This part is welded to the 12 mm side plate of a cart's girder and forms the seat for one bearing housing of a wheel. Taking the axle's centre as datum, the housing has a round spigot of 169.9 mm, a flange that reaches 134 mm to each side and 109 mm up, and four M20 bolts at 108 mm sideways and 50 mm up and down. The girder's lower edge lies 125 mm below the axle, and its plate has a slot 180 mm wide, open at the bottom, with relief behind the bolts. The wheel unit must go in and out from below. Each housing pushes upward with 38 kN, which the bolts must not carry. A year's carts take 160 of these, and the seats of one girder must line up after welding.

An upward load and a wheel unit that enters from below both point to a slot with a round top. The spigot bears in an 85 mm radius, and 38,000 N over 170 x 20 mm is 11.2 MPa. The bolts only hold the housing against the face. The slot's mouth is flared by 4 mm a side to lead the spigot in.

The pad is 290 mm wide, so the housing's flange stays within its outline, and it rises 150 mm above the axle. At 20 mm thick it gives the M20 threads one diameter of engagement. S355 suits the threads and welds well to the girder.

Welding would pull a finished seat out of line. The blank is therefore laser-cut from 25 mm plate with stock on its face and in its slot. Face, seat and threads are machined once the girder has been welded and straightened, which brings the pad to 20 mm.

The part in FreeCAD (millimetres):

```python
"""Wheel pad. The housing's spigot bears in the round of the slot; its mouth is flared as a lead-in. Face, seat and threads are cut in the welded girder, before it goes into the frame."""

import math
import FreeCAD as App
import Part
from FreeCAD import Vector

RAIL_H = 107
BELLY_Z = RAIL_H + 50
PAD_W, PAD_TOP, PAD_T = 290, 150, 20
PAD_R = 60
TREAD_D = 350
AXLE_Z = RAIL_H + TREAD_D / 2
SPIGOT_D = 170
HOUSING_BOLTS = [(sx * 108, sy * 50) for sx in (-1, 1) for sy in (-1, 1)]


def pins(d, places, zs):
    """Upright cylinders at places (x, y)."""
    return [Part.makeCylinder(d / 2, zs[1] - zs[0], Vector(x, y, zs[0])) for x, y in places]


def pad_outline(slot_d):
    r, foot = slot_d / 2, BELLY_Z - AXLE_Z
    side = PAD_W / 2
    cx, cy = side - PAD_R, PAD_TOP - PAD_R
    m = PAD_R * math.sqrt(0.5)

    right = [Vector(r, 0, 0), Vector(r, foot + 12, 0), Vector(r + 4, foot, 0),
             Vector(side, foot, 0), Vector(side, cy, 0)]
    left = [Vector(-p.x, p.y, 0) for p in reversed(right)]
    top_right, top_left = Vector(cx, PAD_TOP, 0), Vector(-cx, PAD_TOP, 0)

    edges = Part.makePolygon(right).Edges
    edges.append(Part.Arc(right[-1], Vector(cx + m, cy + m, 0), top_right).toShape())
    edges.append(Part.LineSegment(top_right, top_left).toShape())
    edges.append(Part.Arc(top_left, Vector(-cx - m, cy + m, 0), left[0]).toShape())
    edges += Part.makePolygon(left).Edges
    edges.append(Part.Arc(left[-1], Vector(0, r, 0), right[0]).toShape())
    return Part.Face(Part.Wire(edges))


pad = pad_outline(SPIGOT_D).extrude(Vector(0, 0, PAD_T))
pad = pad.cut(pins(20, HOUSING_BOLTS, (0, PAD_T)))

result = pad
Part.show(result)
```
